A motor's resolver has to be turned by hand to its electrical zero and then fixed there for good. Your part fixes it.

The resolver's body is 52.4 mm across and stands up out of a rim of 58 mm. The rim's top is 0.15 mm above three bosses of 10 mm diameter, which have M4 threads on a 68 mm circle at 0, 120 and 240 degrees. Three leads, each 2 mm in diameter, come off the body's side at 212 degrees, counted the same way, and are already attached when your part goes on from above. The air inside is dry, at around 110 °C. Only vibration and the resolver's small torque load it. 4,000 a year.

A flat ring pressed down by three screws grips the rim at any angle, so the resolver can be trimmed with the screws loose. The rim stands 0.15 mm proud, so the ring bears on it before it reaches the bosses.

The bore is 53 mm: 0.3 mm clear of the body all round, with 2.5 mm of lap on the rim. The outside is 65 mm, with three 10 mm ears over the bosses and 4.5 mm holes.

At 212 degrees an 11 mm notch opens the bore, so the ring passes down over the leads. A bulge of 24 mm diameter carries the metal round it, which keeps the ring closed and leaves 6.5 mm outside the notch.

It is laser cut from 1.9 mm S355 and zinc plated. With no bends and no machined face, it needs no tooling.

The part in FreeCAD (millimetres):

```python
"""Resolver clamp."""

import FreeCAD as App
import Part
from FreeCAD import Vector
from math import atan2, cos, radians, sin, sqrt

SMALL_BOSS_D = 10
CLAMP_PCD, CLAMP_D, CLAMP_BORE, CLAMP_T = 68, 65, 53, 1.9
CLAMP_NOTCH_D, CLAMP_BRIDGE_D, CLAMP_NOTCH_ANGLE = 11, 24, 212  # the ring goes on over the resolver's leads
CLEARANCE = {4: 4.5, 5: 5.5, 6: 6.6}
FILLET_R = 2
Z = Vector(0, 0, 1)


def polar(r, angle):
    return Vector(r * cos(radians(angle)), r * sin(radians(angle)), 0)


def circle_of(d, count, start=0):
    return [polar(d / 2, start + 360 * k / count) for k in range(count)]


CLAMP_SCREWS = circle_of(CLAMP_PCD, 3)


def fillet_centre(a, ra, b, rb):
    """Centre of the fillet in the corner to the right of the line from a to b."""
    ra, rb = ra + FILLET_R, rb + FILLET_R
    along = b - a
    d = along.Length
    along.normalize()
    x = (d**2 + ra**2 - rb**2) / (2 * d)
    y = sqrt(ra**2 - x**2)
    return a + along * x + Vector(along.y, -along.x, 0) * y


def outline(discs):
    """Closed outline round the discs, counterclockwise, with filleted corners."""
    following = discs[1:] + discs[:1]
    corners = [fillet_centre(a, ra, b, rb) for (a, ra), (b, rb) in zip(discs, following)]
    edges = []
    for i, (centre, r) in enumerate(discs):
        # arc of the disc, from the last corner to the next
        start = corners[i - 1] - centre
        end = corners[i] - centre
        circle = Part.Circle(centre, Z, r)
        edges.append(Part.ArcOfCircle(circle, atan2(start.y, start.x), atan2(end.y, end.x)).toShape())

        # fillet to the next disc
        corner = corners[i]
        next_centre, next_r = following[i]
        p1 = centre + end * (r / (r + FILLET_R))
        p2 = next_centre + (corner - next_centre) * (next_r / (next_r + FILLET_R))
        middle = (p1 + p2) * 0.5 - corner
        middle.normalize()
        edges.append(Part.Arc(p1, corner + middle * FILLET_R, p2).toShape())
    return Part.Wire(edges)


leads = polar(CLAMP_BORE / 2, CLAMP_NOTCH_ANGLE)
ring = (Vector(0, 0, 0), CLAMP_D / 2)
bosses = [(p, SMALL_BOSS_D / 2) for p in CLAMP_SCREWS]
bridge = (leads, CLAMP_BRIDGE_D / 2)

# the bridge runs straight into the third boss
flat = Part.Face(outline([bosses[0], ring, bosses[1], ring, bridge, bosses[2], ring]))
clamp = flat.extrude(Vector(0, 0, CLAMP_T))

# the bore's seam is turned into the notch
bore = Part.makeCylinder(CLAMP_BORE / 2, CLAMP_T)
bore.rotate(Vector(0, 0, 0), Z, CLAMP_NOTCH_ANGLE)
clamp = clamp.cut(bore)
clamp = clamp.cut(Part.makeCylinder(CLAMP_NOTCH_D / 2, CLAMP_T, leads))
for p in CLAMP_SCREWS:
    clamp = clamp.cut(Part.makeCylinder(CLEARANCE[4] / 2, CLAMP_T, p))

result = clamp
Part.show(result)
```
